- Dust bin of a robot vacuum: lifts out upward, shows its contents, holds 0.25 litres of dust beside a cyclone 67 mm across and 49 high and a filter 69 × 63 × 11 mm on the right wall.
- Datum: floor under the robot's centre; x right, y forward, z up.
- Well: x −101 to 38, y −54 to 44, floor at z 17; a motor takes the corner left of x −68 and behind y −36.
- Foam seals press on the front wall round a 22 mm inlet at x −14, z 43, and on the right wall round a 34 mm outlet at y 4, z 46.
- Snap-on lid at z 82, with clips at x −38 on the front and rear walls.
- Release: 2 mm pin along y at x 33, z 80, through lugs at y −20 and 28; its spring, 3.2 mm inside, pushes on the right wall at y 4, z 73.5.
- Two ejectors push up with 17 N each at x 31, y −23.5 and 31.5, z 62.5.
- Switch plunger at x 31, y −45, pressed at z 30.6.
- Dropped now and then; 150,000 a year.

Clear polycarbonate shows the dust and survives a fall. It is injection moulded in a polished tool, with side cores for the inlet, outlet and pin holes.

The plan fills the well, but for a step at the motor's corner and 14 mm on the right, where release, ejectors and switch stand. Walls are 1.8 mm and taper by 0.7° toward the floor, so the bin meets its seals fully only near the end of its way down. A 1.6 mm chamfer at the foot leads it past them. The inside holds about 0.6 litres; the filter's bay takes 0.1 and the cyclone with the duct under it 0.2, which leaves 0.3 for dust.

Fins on the right wall reach out to the two ejectors and the switch. An ejector fin is 15.5 mm deep and 2.4 mm thick, so 17 N at 7 mm gives about 1 MPa. Brackets above carry the release's pin. Ribs inside let the cyclone and filter drop in from above, and small ledges outside hold the lid's clips.

CAD program (CadQuery, mm):

```python
"""Bin."""

import cadquery as cq
from math import radians, sin, tan

BASE_WALL = 2.5
CASE_WALL = 1.6
DRAFT = 0.7
FOOT_Z = 13
FOOT_T = 2.5
BIN_LEFT, BIN_STEP_X, BIN_RIGHT, BIN_BACK, BIN_STEP_Y, BIN_FRONT = -100, -66, 24, -51, -33, 41  # the step clears the left wheel motor
BIN = [(BIN_LEFT, BIN_STEP_Y, 19), (BIN_STEP_X, BIN_STEP_Y, 7), (BIN_STEP_X, BIN_BACK, 6), (BIN_RIGHT, BIN_BACK, 4), (BIN_RIGHT, BIN_FRONT, 4), (BIN_LEFT, BIN_FRONT, 19)]  # at its rim
BIN_Z = 17
BIN_RIM = 82
BIN_WALL = 1.8
CYCLONE_AT = (-35, 4)
PARTITION_X = 5
FILTER_WALL_Y, CLEAN_DUCT_X, CLEAN_DUCT_W = -31.8, -52, 38  # they part the clean air from 0.3 litres of dust
INLET_X, INLET_Z, INLET_D, OUTLET_D = -14, 43, 22, 34
BIN_CLIP_X = -38
RELEASE_AT = (33, 80)
RELEASE_LUGS_Y = (-20, 28)
RELEASE_SPRING_Z = 73.5
EJECTORS_AT, EJECTOR_D, EJECTOR_BUSH, EJECTOR_STROKE = [(31, RELEASE_LUGS_Y[0] - 3.5), (31, RELEASE_LUGS_Y[1] + 3.5)], 10.6, 8, 15  # they lift the bin into the hand
EJECTOR_SPRING_L = 21
BIN_SWITCH_AT, BIN_SWITCH_TRAVEL, BIN_SWITCH_PRESS = (31, -45, 27.8), 5, 4.7  # nothing runs without the bin; the long stroke follows it as its catch gives
FAN_Y = 4
FAN_Z = 46


def grown(points, by):
    """An anticlockwise outline of (x, y, corner radius), moved outward."""
    out = []
    for a, b, c in zip(points[-1:] + points[:-1], points, points[1:] + points[:1]):
        u = cq.Vector(b[0] - a[0], b[1] - a[1], 0).normalized()
        v = cq.Vector(c[0] - b[0], c[1] - b[1], 0).normalized()
        k = by / (1 + u.dot(v))
        out.append((b[0] + k * (u.y + v.y), b[1] - k * (u.x + v.x), b[2] and max(b[2] + by * (1 if u.cross(v).z > 0 else -1), 0.3)))
    return out


def outline(points, z):
    corners = []
    for a, b, c in zip(points[-1:] + points[:-1], points, points[1:] + points[:1]):
        p = cq.Vector(b[0], b[1], z)
        u, v = (cq.Vector(a[0], a[1], z) - p).normalized(), (cq.Vector(c[0], c[1], z) - p).normalized()
        half = u.getAngle(v) / 2
        corners.append([p + u * (b[2] / tan(half)), p + (u + v).normalized() * (b[2] / sin(half) - b[2]), p + v * (b[2] / tan(half))] if b[2] else [p])
    edges = []
    for this, following in zip(corners, corners[1:] + corners[:1]):
        if len(this) > 1:
            edges.append(cq.Edge.makeThreePointArc(*this))
        edges.append(cq.Edge.makeLine(this[-1], following[0]))
    return cq.Wire.assembleEdges(edges)


def lean(z0, z1, draft=DRAFT):
    return abs(z1 - z0) * tan(radians(draft))


def drafted(points, z0, z1, draft=DRAFT):
    """The outline at z0, narrowing toward z1."""
    wires = [outline(points, z0), outline(grown(points, -lean(z0, z1, draft)), z1)]
    return cq.Workplane(obj=cq.Solid.makeLoft(wires, True))


def slab(x0, x1, y0, y1, z0, z1, draft=DRAFT):
    (x0, x1), (y0, y1) = sorted((x0, x1)), sorted((y0, y1))
    return drafted([(x0, y0, 0), (x1, y0, 0), (x1, y1, 0), (x0, y1, 0)], z0, z1, draft)


def rod_x(y, z, d, x0, x1):
    return cq.Workplane("YZ", origin=(x0, y, z)).circle(d / 2).extrude(x1 - x0)


def rod_y(x, z, d, y0, y1):
    return cq.Workplane("XZ", origin=(x, y0, z)).circle(d / 2).extrude(y0 - y1)


FLOOR_Z = FOOT_Z + BASE_WALL
EJECTOR_Z = FLOOR_Z + EJECTOR_SPRING_L
EJECTOR_POST = EJECTOR_Z + EJECTOR_BUSH + EJECTOR_STROKE
EJECTOR_TOP = EJECTOR_POST + 3


def bin_body(t):
    """The bin's outside or what lies t inside it."""
    return drafted(grown(BIN, -t), BIN_RIM, BIN_Z + t)


BIN_CLIPS = [(BIN_CLIP_X, BIN_BACK, -1), (BIN_CLIP_X, BIN_FRONT, 1)]  # squeezing the bin's sides frees the lid
BIN_FLOOR = BIN_Z + BIN_WALL


def bin_clips():
    z = RELEASE_AT[1]
    return [
        cq.Workplane("YZ", origin=(x - 5, 0, 0))
        .polyline([(y - s, z - 0.2), (y + 0.7 * s, z - 0.2), (y + 0.7 * s, z + 0.3), (y - 0.1 * s, BIN_RIM), (y - s, BIN_RIM)])
        .close()
        .extrude(10)
        for x, y, s in BIN_CLIPS
    ]


def release_brackets():
    x, z = RELEASE_AT
    return [
        cq.Workplane("XZ", origin=(0, y + s * 1.5, 0))
        .polyline([(BIN_RIGHT - 1, z - 3), (x + 3, z - 3), (x + 3, z + 3), (x - 3, z + 3), (BIN_RIGHT - 1, BIN_RIM - 0.1)])
        .close()
        .extrude(-s * 4)
        .faces(">X")
        .edges("|Y")
        .fillet(2.6)
        for y, s in zip(RELEASE_LUGS_Y, (-1, 1))
    ]


def clean_duct(t, z0, z1):
    """The outside of the duct from the centre tube to the filter, or what lies t outside it."""
    y, half, x = CYCLONE_AT[1], CLEAN_DUCT_W / 2 + CASE_WALL + t, PARTITION_X + 1
    return drafted([(CLEAN_DUCT_X - t, y - half, 10 + t), (x, y - half, 0), (x, y + half, 0), (CLEAN_DUCT_X - t, y + half, 10 + t)], z0, z1)


def bin_fittings():
    """The filter bay's wall, and the ribs that the filter and the cyclone's partition and duct drop between."""
    x, top = PARTITION_X, BIN_RIM - 0.05
    wall = slab(x - 2.9, BIN_RIGHT + 1, FILTER_WALL_Y - 1.3, FILTER_WALL_Y + 1.3, BIN_FLOOR - 1, top, 0.55)
    slots = [
        slab(u, v, y, y + s * 5.6, BIN_FLOOR - 1, z, 0.55)
        for u, v, z in ((x - 2.9, x - 0.7, 50), (x + 2.3, FILTER_X - FILTER[2] - 0.05, BIN_RIM - 2))
        for y, s in ((FILTER_WALL_Y, 1), (BIN_FRONT - 1, -1))
    ]
    curb = (
        clean_duct(1.3, BIN_FLOOR - 1, BIN_FLOOR + 2)
        .union(slab(x - 1.9, x, FILTER_WALL_Y, BIN_FRONT, BIN_FLOOR - 1, BIN_FLOOR + 2))
        .cut(clean_duct(0, BIN_FLOOR + 3, BIN_FLOOR - 2))
        .cut(cq.Workplane("XY").box(30, 120, 30, centered=(False, True, False)).translate((x - 0.6, 0, 0)))
    )
    return [s.intersect(bin_body(BIN_WALL / 2)) for s in (wall, *slots, curb)]


def bin_fins():
    """Two rest on the ejectors, and one presses the bin switch."""
    x, y, z = BIN_SWITCH_AT
    feet = [(u + EJECTOR_D / 2 - 0.3, v, EJECTOR_TOP) for u, v in EJECTORS_AT] + [(x + 2.5, y, z + FOOT_T + BIN_SWITCH_TRAVEL - BIN_SWITCH_PRESS)]
    return [slab(BIN_RIGHT - 2, u, v - 1.2, v + 1.2, RELEASE_AT[1] - (2 if k < 2 else 0), w, 0.55) for k, (u, v, w) in enumerate(feet)]


FILTER = (68.6, 62.8, 11)  # across, high, deep
FILTER_X = BIN_RIGHT - BIN_WALL - lean(BIN_Z + BIN_WALL, BIN_RIM)  # at its foot; it leans on the bin's wall, and the suction presses it there

body = bin_body(0).faces("<Z").edges().chamfer(1.6)  # leads it in past the seals
for part in [*bin_clips(), *release_brackets(), *bin_fins(), rod_x(FAN_Y, RELEASE_SPRING_Z, 2.6, BIN_RIGHT - 1, BIN_RIGHT + 2.5)]:
    body = body.union(part)
body = body.cut(bin_body(BIN_WALL))
for part in bin_fittings():
    body = body.union(part)

result = (
    body.cut(rod_y(INLET_X, INLET_Z, INLET_D, 30, 50))
    .cut(rod_x(FAN_Y, FAN_Z, OUTLET_D, 15, 30))
    .cut(rod_y(*RELEASE_AT, 2.2, -40, 50))
)
```
